A bevel gear on the input shaft of a wrist reducer receives the drive for the robot's bend axis.

All distances run from the apex, where the two shafts cross at 90°.
- Mate: straight bevel gear, module 3, 24 teeth, 12 mm face, 20°; ratio 1:1.
- Load: 50 N·m at peak, 1,630 rpm, greased.
- Shaft: 30 mm, from 38 mm back to a 40 mm shoulder at 75 mm. Its 8 mm key stands 2 mm proud and lies at 42 to 70 mm.
- Around it: the wrist body's bore, 78 mm across.
- Behind it: the reducer's carrier, which does not turn with it. Its face is at 67 mm, with a recess 54 mm across that leads to the shaft's shoulder.
- The gear is secured on the bench, with the reducer already behind it.
- 300 a year.

The shaft's shoulder lies inside the carrier's recess, so the gear needs a long, slim hub to reach it. I make the hub 50 mm across, which leaves 2 mm all round in the recess, and end it at 75 mm against the shoulder. That contact sets the gear's place on the shaft.

Module 3 with 24 teeth gives 75.4 mm over the tips, 1.3 mm clear of the wrist's bore. A 58 mm collar backs the teeth up to 44 mm.

An M6 set screw stops the gear creeping forward. It sits at 63.5 mm, so its hole ends half a millimetre before the carrier's face and a key still reaches it on the bench. The keyway leaves 7.2 mm of wall.

At peak the teeth carry 50 / 0.0318 = 1,570 N, about 130 MPa at the root. 16MnCr5 is turned, its teeth are milled gap by gap, and it is case-hardened; the bore is ground last.

The part in build123d (millimetres):

```python
"""Large mitre gear."""

import math
from typing import NamedTuple
from build123d import *

WAY = {"+X": Vector(1, 0, 0), "-X": Vector(-1, 0, 0), "+Y": Vector(0, 1, 0), "-Y": Vector(0, -1, 0), "+Z": Vector(0, 0, 1), "-Z": Vector(0, 0, -1)}
PITCH = {3: 0.5, 4: 0.7, 5: 0.8, 6: 1, 8: 1.25, 10: 1.5, 12: 1.75, 14: 2, 16: 2, 20: 2.5, 24: 3}
CUT = Mode.SUBTRACT


def on(way, at=(0, 0, 0), x=None):
    """The plane through at that faces way."""
    return Plane(at, WAY[x or ("+Y" if way[1] == "X" else "+X")], WAY[way])


def oblong(u0, u1, v0, v1, radius=0):
    return [(u0, v0, radius), (u1, v0, radius), (u1, v1, radius), (u0, v1, radius)]


def outline(corners):
    """A face from corners (u, v) or (u, v, radius)."""
    stops = []
    for before, corner, after in zip([corners[-1], *corners], corners, [*corners[1:], corners[0]]):
        here, radius = Vector(*corner[:2]), corner[2] if len(corner) > 2 else 0
        if not radius:
            stops.append([here])
            continue
        back, forth = (Vector(*before[:2]) - here).normalized(), (Vector(*after[:2]) - here).normalized()
        half = math.radians(back.get_angle(forth)) / 2
        crown = here + (back + forth).normalized() * (radius / math.sin(half) - radius)
        stops.append([here + back * (radius / math.tan(half)), crown, here + forth * (radius / math.tan(half))])
    edges = []
    for stop, following in zip(stops, [*stops[1:], stops[0]]):
        if len(stop) == 3:
            edges.append(Edge.make_three_point_arc(*stop))
        if (following[0] - stop[-1]).length > 1e-6:
            edges.append(Edge.make_line(stop[-1], following[0]))
    face = Face(Wire(edges))
    return face if face.normal_at().Z > 0 else -face


def across(axis, at):
    """The sketch plane square to an axis; its coordinates are the two other axes in order."""
    return {"X": Plane.YZ.offset(at), "Y": Plane.XZ.offset(-at), "Z": Plane.XY.offset(at)}[axis]


def prism(corners, axis, start, end, taper=0, mode=Mode.ADD):
    """Extrudes an outline along X, Y or Z."""
    with BuildSketch(across(axis, start)) as sketch:
        add(outline(corners) if isinstance(corners, list) else corners)
    way, face = WAY[("+" if end > start else "-") + axis], sketch.sketch.face()
    return extrude(face if face.normal_at().dot(way) > 0 else -face, abs(end - start), dir=way, taper=taper, mode=mode)


def turned(profile, way="+Z", at=(0, 0, 0), mode=Mode.ADD):
    """Revolves corners (r, z) about the axis through at."""
    plane = on(way, at)
    with BuildSketch(Plane(plane.origin, plane.x_dir, -plane.y_dir)) as sketch:
        add(outline(profile))
    return revolve(sketch.sketch, Axis(plane.origin, plane.z_dir), mode=mode)


class Holes(NamedTuple):
    """Holes from their mouths, which face way. kind: drill, tap, ream, pin (reamed down to the drill's point) or flat (counterbore, spot face)."""
    spots: list
    way: str
    d: float
    depth: float
    kind: str = "drill"
    through: bool = True


class Bore(NamedTuple):
    """A round seat from the middle of its floor, open toward way. cored: the diameter that is open already; lead: chamfer."""
    at: tuple
    way: str
    d: float
    depth: float
    cored: float = 0
    lead: float = 0


class Groove(NamedTuple):
    """A groove in a bore that is open toward way, from the middle of its deeper flank."""
    at: tuple
    way: str
    d: float
    width: float
    bore: float


class Flat(NamedTuple):
    """A milled face at level, open toward way; with walls it is a pocket or a keyway."""
    shape: object
    way: str
    level: float
    depth: float
    walls: bool = False


def machine(*cuts):
    """Cuts faces, seats and holes into the piece in hand."""
    for cut in cuts:
        if isinstance(cut, Flat):
            prism(cut.shape, cut.way[1], cut.level, cut.level + cut.depth * int(cut.way[0] + "1"), mode=CUT)
        elif isinstance(cut, Bore):
            r = cut.d / 2
            mouth = [(r, cut.depth - cut.lead), (r + cut.lead, cut.depth)] if cut.lead else [(r, cut.depth)]
            turned([(0, 0), (r, 0), *mouth, (0, cut.depth)], cut.way, cut.at, CUT)
        elif isinstance(cut, Groove):
            turned(oblong(0, cut.d / 2, 0, cut.width), cut.way, cut.at, CUT)
        elif cut.kind == "pin":
            for at in cut.spots:
                turned([(0, -cut.depth - 0.3 * cut.d), (cut.d / 2, -cut.depth), (cut.d / 2, 0), (0, 0)], cut.way, at, CUT)
        else:
            with Locations(*(on(cut.way, p) for p in cut.spots)):
                Cylinder(cut.d / 2, cut.depth, align=(Align.CENTER, Align.CENTER, Align.MAX), mode=CUT)
                if cut.kind == "ream" and not cut.through:  # the drill goes deeper than the reamer
                    Cylinder((cut.d - 0.25) / 2, cut.depth + 1, align=(Align.CENTER, Align.CENTER, Align.MAX), mode=CUT)
                if cut.kind == "tap" and not cut.through:  # the tap drill goes two pitches deeper
                    Cylinder((cut.d - PITCH[cut.d]) / 2, cut.depth + 2 * PITCH[cut.d], align=(Align.CENTER, Align.CENTER, Align.MAX), mode=CUT)


KEYS = {15: (5, 3, 2.3), 24: (8, 4, 3.3), 30: (8, 3, 2.3), 32: (10, 5, 3.3), 45: (8, 3, 2.3)}  # shaft: width, depth in shaft, depth in hub (DIN 6885; low keys on 30 and 45)
BACKLASH = 0.06  # of the module
PRESSURE = math.radians(20)


def half_tooth(module, teeth, radius):
    """Half the angle that an involute tooth takes up at this radius."""
    pitch = module * teeth / 2
    roll = math.acos(min(1, pitch * math.cos(PRESSURE) / radius))
    return (math.pi / 2 - BACKLASH) * module / 2 / pitch + math.tan(PRESSURE) - PRESSURE - math.tan(roll) + roll


def hub_keyway(shaft, start, end):
    width, _, depth = KEYS[shaft]
    prism(oblong(0, shaft / 2 + depth, -width / 2, width / 2), "Z", start, end, mode=CUT)


class Mitre(NamedTuple):
    """A straight mitre gear with its apex at the origin. back: its profile from behind the teeth to the bore."""
    module: float
    teeth: int
    face: float
    shaft: int
    back: list
    cuts: tuple = ()


def on_cone(gear, height, inner=False):
    """(r, z) of a point so high over the pitch cone, at the outer or the inner end of the teeth."""
    pitch = gear.module * gear.teeth / 2
    shrink = 1 - inner * gear.face / (pitch * math.sqrt(2))
    return (pitch + height / math.sqrt(2)) * shrink, (pitch - height / math.sqrt(2)) * shrink


def mitre_blank(gear):
    front, heel = on_cone(gear, -1.5 * gear.module, True), on_cone(gear, -1.5 * gear.module)
    return [(gear.back[-1][0], front[1]), front, on_cone(gear, 0.8 * gear.module, True), on_cone(gear, 0.8 * gear.module), heel, (gear.back[0][0], heel[1]), *gear.back]


def mitre_gap(gear):
    """Corners of the gap between two teeth at their outer end; its flanks run straight to the apex."""
    virtual, side = gear.teeth * math.sqrt(2), []
    for height in (1.2, 0.6, 0, -0.6, -1.2):
        radius = gear.module * (virtual / 2 + height)
        angle = math.pi / virtual - half_tooth(gear.module, virtual, radius)
        r, z = on_cone(gear, radius * math.cos(angle) - gear.module * virtual / 2)
        side.append(Vector(r, radius * math.sin(angle), z))
    return side + [Vector(p.X, -p.Y, p.Z) for p in side[::-1]]


LARGE_MITRE = Mitre(3, 24, 12, 30, [(29, 44), (25, 44), (25, 74.5), (24.5, 75), (15, 75)], (Holes([(0, 25, 63.5)], "+Y", 6, 11, "tap"),))
gear = LARGE_MITRE

gap = Solid.make_loft([Wire.make_polygon([p * size for p in mitre_gap(gear)]) for size in (0.65, 1.1)], ruled=True)
with BuildPart() as part:
    turned(mitre_blank(gear))
    with PolarLocations(0, gear.teeth, start_angle=180 / gear.teeth):
        add(gap, mode=CUT)
    if gear.shaft:
        hub_keyway(gear.shaft, 0, max(z for _, z in gear.back) + 1)
    machine(*gear.cuts)

result = part.part
```
